The pane of a cabinet door lies in a rebate on the door's inner side. Four strips hold it there, and this one is used along the top and the bottom.

- Rebate: 475 mm long from end to end, 8 mm wide, 13 mm deep, with 3 mm radii in its corners.
- Pane: 3 mm glass on about 1 mm of silicone, against the rebate's shoulder.
- Upright strips: 792 mm long, in a rebate 808 mm high. They stand between the level strips.
- The strip must come out again, so that a broken pane can be changed.
- Nothing may stand proud of the door's inner face.
- It is seen through the glass and whenever the door is open.
- Quantity: 1,600 a year.

The rebate leaves 13 − 3 − 1 = 9 mm of depth over the glass, so the strip is 9 mm thick and ends flush with the door. It is 8 mm wide, like the rebate, which also leaves exactly 792 mm for the upright strips.

Its length is 469 mm. That stops it 3 mm short of each end of the rebate, where the corner radii begin. Square ends then fit without chiselling the corners or shaping the strip, and the upright strips stand against its long edge.

Solid cherry suits the visible inside of the door and takes small pins without glue, so the strip can be prised out later. The one exposed edge, toward the opening, is rounded by 1.5 mm. The section is constant: it is moulded in long lengths and cut off square.

CAD program (CadQuery, mm):

```python
"""Short door strip."""

import cadquery as cq

WIDTH = 1220
MULLION = 36
ARRIS = 1.5
CUTTER_R = 3  # corners of routed recesses
HALF = WIDTH / 2
STILE = 64
REVEAL, GAP = 2, 3  # at the hinges, at the mullion
GLASS_T = 3
GLASS_BED = 1
REBATE_W, REBATE_D = 8, 13
DOOR_W = HALF - REVEAL - MULLION / 2 - GAP
STRIP_T = REBATE_D - GLASS_T - GLASS_BED

# Upright strips stand between the level ones, which stop short of the rebate's round corners.
length = DOOR_W - 2 * STILE + 2 * (REBATE_W - CUTTER_R)

result = (
    cq.Workplane("XY", origin=(-REBATE_W, 0, 0))
    .box(REBATE_W, STRIP_T, length, centered=(False, False, True))
    .edges("|Z and >X and >Y")
    .fillet(ARRIS)
)
```
